We need a short shaft to take the drive out of a toy's gear unit. Zero is the front face of the unit's case. Behind it, the output gear has a square socket of 3.135 mm that grips from 4.25 to 10.6 mm deep. In the case's face is a round recess, 7.6 mm wide and 0.9 mm deep. The bulkhead closes it in front: 6.35 mm thick, with a 4.2 mm hole whose seats are 5.0 mm wide. Ahead of zero the shaft carries a pinion with a 3.135 mm square bore, from 7.35 to 13.7 mm, and then a rubber collar 4.8 mm thick. Dart tails sweep past 30 mm ahead, so stop short of them. Torque reaches 0.14 N m when the toy jams. An owner pulling off the pinion must not draw the shaft out of its socket. The system's shafts come in half pitches of 6.35 mm. Yearly need: 50,000.

Both bores are square, so the shaft is drawn 3.175 mm square bar in 42CrMo4, sawn to length and nickel-plated. It measures 4.08 mm across its rounded corners and turns freely in the bulkhead's 4.2 mm hole. A jam puts 0.14 N m on it, about 22 MPa in torsion, which is little for this steel.

It is 2.5 pitches long, 31.75 mm. From the bottom of the socket it ends 21.2 mm ahead of the case, past the collar and well short of the darts. Two pitches would reach only 1.1 mm into the collar.

The press fit alone might let go when someone pulls off the pinion. I turn a groove 0.65 mm wide and 3.2 mm in diameter for a DIN 6799 clip. It lies in the case's recess, and at 7 mm the clip can't pass the bulkhead. The groove only cuts 0.44 mm off each corner, so the flats stay whole. Both ends have a 45° lead-in.

The model, in CadQuery:

```python
"""Drive shaft. z = 0 is its front end, 21.15 mm ahead of the case's front face; z runs back into the socket."""

import cadquery as cq

P = 12.7  # hole pitch
SHAFT, SHAFT_CORNER, SHAFT_FACE = 3.175, 0.5, 2.8
DRIVE_SHAFT = 2.5 * P
SOCKET_END = 10.6
CLIP_GROOVE = 3.2
CLIP_THICK = 0.6
CLIP_AT = 0.15
GROOVE_AT, GROOVE_WIDE = DRIVE_SHAFT - SOCKET_END + CLIP_AT, CLIP_THICK + 0.05  # from the drive shaft's front end


def make_shaft(length):
    # lead-in at both ends
    lead_in = (
        cq.Workplane("XZ")
        .polyline([(0, 0), (SHAFT_FACE / 2, 0), (SHAFT_FACE / 2 + 1, 1), (SHAFT_FACE / 2 + 1, length - 1), (SHAFT_FACE / 2, length), (0, length)])
        .close()
        .revolve(360, (0, 0, 0), (0, 1, 0))
    )
    return (
        cq.Workplane("XY")
        .rect(SHAFT, SHAFT)
        .extrude(length)
        .edges("|Z")
        .fillet(SHAFT_CORNER)
        .intersect(lead_in)
    )


groove = (
    cq.Workplane("XZ")
    .moveTo(CLIP_GROOVE / 2, GROOVE_AT)
    .rect(SHAFT, GROOVE_WIDE, centered=False)
    .revolve(360, (0, 0, 0), (0, 1, 0))
)

result = make_shaft(DRIVE_SHAFT).cut(groove)
```
